One thumb should free the dust bin at the back of a robot vacuum. The latch rides in the bin, catches the robot's shell by itself when the bin slides home, and gives the fingers a hold for pulling.

Datum: robot's axis at the floor; x rearward, z up.

- Shell's tooth: front face x 159.35, lower edge z 68.5, 17 wide.
- Bin: rear wall radius 162.9 outside and 2 thick, with a window 33.2 wide from z 41 to 64.8. Behind it is a pocket, x from 140.7, y ±20.8. The roof, top at z 68.1, has a slot 14 wide from x 153.3 to 160.9.
- Guide hole in the bin: x 147, 5.8 diameter, z 26 to 28, with a 9.8 bore open below.
- Spring: 7.4 outside, stands on z 28, 17.6 long at rest; 3 N, rising to 6 N.
- Flange screw: 2.9 × 8 tapping screw, flange 9 across.

Someone will tug with 20 N without pressing. Dust must not show through the window. 100,000 a year.

The latch moves straight down, so the hand that presses it can also pull the bin. It is an ABS moulding built round a finger pocket 32 × 19 mm outside, with 1.5 mm walls.

Two hook plates, 2 mm thick, rise through the roof's slot to z 70.3 and overlap the tooth by 1.8 mm. A press of 4.5 mm drops them well clear. Their front slopes by 23°, so they duck under the tooth as the bin slides in. A 20 N tug bends their root by 20 × 4.9 = 98 N mm, or about 3 MPa. A heel behind the hooks stands 0.5 mm off the slot's rear edge and can lean on it, so the latch cocks no further.

A stem 5.4 mm across at its tip runs through the spring and the guide hole. A flange screw in its end stops the latch at the top.

Below the pocket an apron 1.8 mm thick reaches down to z 33. It slides behind the wall and, at rest, covers the window's gap under the pocket.

The model, in CadQuery:

```python
"""Bin latch."""

from math import radians, tan
import cadquery as cq

WALL = 2
THIN = 1.6
RIB_DRAFT = 0.6
ROOT_R = 0.6  # in the corners at the finger pocket's inner end
PILOT = 2.3
HEIGHT = 75
DECK_Z = 68.5
BIN_SEAM = 50.3
BIN_TOP = DECK_Z - 0.4
BIN_R = 162.9
LATCH_W = 32
LATCH_Z = 45.5
LATCH_TOP = 64.5
LATCH_X = 141
LATCH_FACE, LATCH_LOW, LATCH_BOX_Y, LATCH_SPRING_X, LATCH_SEAT_Z = 159.2, 33, 20.8, 147, 28
HOOK_X, HOOK_HEEL, HOOK_TOP, HOOK_Y = 153.7, 160.4, DECK_Z + 1.8, 6.5


def peg(x, d, z0, z1, draft=RIB_DRAFT):
    """A round post or hole, d across at its tip z1 and wider at z0."""
    tip, root = d / 2, d / 2 + abs(z1 - z0) * tan(radians(draft))
    low, high = (root, tip) if z1 > z0 else (tip, root)
    return cq.Workplane(obj=cq.Solid.makeCone(low, high, abs(z1 - z0), cq.Vector(x, 0, min(z0, z1))))


def latch_face(half, z0, z1, x, top_r, low_r):
    sketch = (
        cq.Sketch()
        .push([(0, (z0 + z1) / 2)])
        .rect(2 * half, z1 - z0)
        .reset()
        .vertices(">Y")
        .fillet(top_r)
        .reset()
        .vertices("<Y")
        .fillet(low_r)
        .reset()
    )
    return cq.Workplane("YZ", origin=(x, 0, 0)).placeSketch(sketch)


half, plate, skin = LATCH_W / 2, LATCH_FACE, THIN - 0.1

# Finger pocket
latch = latch_face(half, LATCH_Z, LATCH_TOP, plate, 2, 4).extrude(LATCH_X - plate, taper=RIB_DRAFT)
latch = latch.union(latch_face(half, LATCH_Z, LATCH_TOP, plate, 2, 4).extrude(4, taper=RIB_DRAFT))
latch = latch.intersect(cq.Workplane("XY").circle(BIN_R - 0.2).extrude(HEIGHT))

# Apron that slides behind the window, and the stem that the spring sits round
latch = latch.union(
    latch_face(LATCH_BOX_Y - 0.4, LATCH_LOW, BIN_SEAM - 0.3, plate, 1, 1).extrude(-1.8, taper=RIB_DRAFT)
)
foot, pilot_top = LATCH_SEAT_Z - WALL, LATCH_Z - 1
pilot_tip = PILOT - 2 * (pilot_top - foot - 3) * tan(radians(RIB_DRAFT))  # PILOT across at 3 below the lead-in
latch = (
    latch.union(peg(LATCH_SPRING_X, 5.4, LATCH_Z + 1, foot))
    .cut(peg(LATCH_SPRING_X, pilot_tip, foot, pilot_top))
    .cut(peg(LATCH_SPRING_X, PILOT - 0.2, foot, foot + 0.4, 45))
)

# Twin hook with a lead-in of 23 degrees; its heel stands 0.5 off the rear edge of the roof's slot, and stops it cocking further
hook = (
    cq.Workplane("XZ", origin=(0, HOOK_Y + 1, 0))
    .polyline([
        (HOOK_X, LATCH_TOP - 1), (HOOK_HEEL, LATCH_TOP - 1),
        (HOOK_HEEL, BIN_TOP - 1.3), (HOOK_HEEL - 0.4, BIN_TOP - 0.1), (plate, BIN_TOP),
        (plate, HOOK_TOP), (plate - 0.5, HOOK_TOP), (HOOK_X, DECK_Z - 0.3),
    ])
    .close()
    .extrude(2 * (HOOK_Y + 1))
)
prong = (
    cq.Workplane("XY", origin=(0, 0, LATCH_TOP - 2))
    .polyline([
        (150, HOOK_Y - 1.85), (plate, HOOK_Y - 2), (162, HOOK_Y - 1.95),
        (162, HOOK_Y - 0.05), (plate, HOOK_Y), (150, HOOK_Y - 0.15),
    ])
    .close()
    .extrude(HEIGHT - LATCH_TOP + 2)
)
latch = latch.union(hook.intersect(prong)).union(hook.intersect(prong.mirror("XZ")))

# Hollow of the finger pocket, rounded at its inner end
hollow = (
    latch_face(half - skin, LATCH_Z + skin, LATCH_TOP - skin, 165, 1, 4 - skin)
    .extrude(LATCH_X + THIN - 165, taper=RIB_DRAFT)
    .faces("<X")
    .edges()
    .fillet(ROOT_R)
)
result = latch.cut(hollow)
```
